Four of these hold down the removable deck of a small outdoor rover, which comes to 200 a year. Each belongs on the inner face of a 3 mm aluminium side wall, level with the wall's top edge, where the 3 mm deck lies; an M6 bolt comes down through the deck 19 mm in from that face, and nobody can reach underneath with a spanner. People lift the loaded rover by its deck, so each bolt may pull upwards with 80 N.

The bolt needs a captive thread 19 mm from the wall, so the bracket is a small angle of 3 mm 5052 sheet, laser-cut, bent once and tumbled. It is the wall's own kind of metal and can be TIG welded to it.

The top leg reaches 32 mm in and the other runs 26 mm down the wall; both are 30 mm wide. An 8.7 mm hole takes a self-clinching M6 nut from below. The nut's 11 mm body ends 6.5 mm short of the bend, so it seats on flat sheet. It is pressed in while the bracket is loose, since a press can't reach it inside the body.

The pull bends the leg by 80 N × 19 mm = 1.5 N m, which is 34 MPa in a 30 × 3 mm section. The top leg's free corners are rounded to 3 mm.

The part in FreeCAD (millimetres):

```python
"""Cover bracket. An angle welded inside the side wall, flush with its top."""

import math

import FreeCAD as App
import Part
from FreeCAD import Vector

SHEET = 3
BEND_R = 4
CLINCH = (8.7, 11, 4)  # shank, body and height of a self-clinching nut M6
COVER_CORNER = 3
COVER_BOLT_X = 166.5
TUB_W = 377
WALL_OUT = TUB_W / 2
WALL_IN = WALL_OUT - SHEET
BRACKET_W, BRACKET_REACH, BRACKET_DROP = 30, 32, 26


def strip(reach, drop, thickness, radius, y):
    """The section of a bent strip, from its outside lengths, its thickness and its inside radius."""
    outer = radius + thickness
    mid_outer = -outer + outer * math.sqrt(0.5)
    mid_inner = -outer + radius * math.sqrt(0.5)

    p1 = Vector(-reach, y, 0)
    p2 = Vector(-outer, y, 0)
    p3 = Vector(0, y, -outer)
    p4 = Vector(0, y, -drop)
    p5 = Vector(-thickness, y, -drop)
    p6 = Vector(-thickness, y, -outer)
    p7 = Vector(-outer, y, -thickness)
    p8 = Vector(-reach, y, -thickness)

    edges = [
        Part.LineSegment(p1, p2).toShape(),
        Part.Arc(p2, Vector(mid_outer, y, mid_outer), p3).toShape(),
        Part.LineSegment(p3, p4).toShape(),
        Part.LineSegment(p4, p5).toShape(),
        Part.LineSegment(p5, p6).toShape(),
        Part.Arc(p6, Vector(mid_inner, y, mid_inner), p7).toShape(),
        Part.LineSegment(p7, p8).toShape(),
        Part.LineSegment(p8, p1).toShape(),
    ]
    return Part.Face(Part.Wire(edges))


section = strip(BRACKET_REACH, BRACKET_DROP, SHEET, BEND_R, -BRACKET_W / 2)
bracket = section.extrude(Vector(0, BRACKET_W, 0))

corners = [
    e for e in bracket.Edges
    if abs(e.CenterOfMass.x + BRACKET_REACH) < 1e-3
    and abs(abs(e.CenterOfMass.y) - BRACKET_W / 2) < 1e-3
]
bracket = bracket.makeFillet(COVER_CORNER, corners)

hole = Part.makeCylinder(CLINCH[0] / 2, SHEET + 2, Vector(COVER_BOLT_X - WALL_IN, 0, -SHEET - 1))
bracket = bracket.cut(hole)

result = bracket
Part.show(result)
```
